- Needed: 3,000 a year, one for each drone.
- It holds a foam equipment hatch shut in flight, and is what the user pulls to lift the hatch, with one finger and no tools.
- Datum: the axis of a fixed carbon tube, 11.9 mm in diameter, that crosses the bay from side to side under the hatch. The latch must hold on to this tube.
- The hatch's outer face is 48 mm above the tube's axis, and its foam is about 9 mm thick there. The latch stays with the hatch.
- Up to 12 mm above the axis, electronics stand 32 mm ahead of the tube and 12 mm behind it.
- Magnets at the hatch's rim share the holding. Opened and shut several times a flying day, outdoors.

The tube is already there, so the latch snaps straight on to it and needs no catch of its own. One flat piece, 3 mm thick, does everything: handle, stem and fork. It is injection moulded in PA6, which bends repeatedly without cracking.

The fork is a ring of 12 mm bore and 1.5 mm wall, open below. Its throat is 11 mm wide, so each leg springs out 0.45 mm to pass the tube. Over a leg of about 10 mm this strains the nylon by 1.5 × 1.5 × 0.45 / 10² = 1%. The mouth flares below the throat to find the tube.

The stem widens from 8 to 16 mm on its way up. A bar 34 mm long at the hatch's skin spreads the pull over the foam and gives the glue an edge to hold. Above it stands a loop with an opening about 20 mm long and 11.5 mm high for a fingertip.

CAD program (CadQuery, mm):

```python
"""Hatch latch. Loop handle, stem and a fork that snaps over the carbon tube, the first of JOINERS; the origin is on the tube's axis, X runs aft and Z up."""

import cadquery as cq

JOINERS = [(290, 12, 295), (365, 10, 250)]


def rect(a0, a1, b0, b1):
    return [(a0, b0), (a1, b0), (a1, b1), (a0, b1)]


def plate(corners, r=0):
    """A polygon with rounded corners, 3 mm thick about the XZ plane."""
    sketch = cq.Sketch().polygon(corners + corners[:1])
    if r:
        sketch = sketch.vertices().fillet(r)
    return cq.Workplane("XZ").placeSketch(sketch).extrude(1.5, both=True)


HANDLE_Z, HANDLE_H, HANDLE_SUNK = 48.2, 15, 3.5

grip, back = JOINERS[0][1] / 2, HANDLE_Z

handle = (
    plate([(-18, back - 2), (12, back - 2), (19, back + HANDLE_H), (-9, back + HANDLE_H)], 1.5)
    .union(plate(rect(-20, 14, back - HANDLE_SUNK, back + 1.5), 0.7))
    .cut(plate([(-12.5, back - 0.5), (7.5, back - 0.5), (13, back + HANDLE_H - 4), (-6.5, back + HANDLE_H - 4)], 1))
)
stem = plate([(-4, 0), (4, 0), (4, 18), (8, 28), (8, back - 1), (-8, back - 1), (-8, 28), (-4, 18)])
ring = cq.Workplane("XZ").circle(grip + 1.5).extrude(1.5, both=True)
tube = cq.Workplane("XZ").circle(grip).extrude(1.5, both=True)
mouth = plate([(-grip + 0.5, 0), (-grip + 0.5, -3), (-grip - 1.5, -8), (grip + 1.5, -8), (grip - 0.5, -3), (grip - 0.5, 0)])

result = handle.union(stem).union(ring).cut(tube).cut(mouth)
```
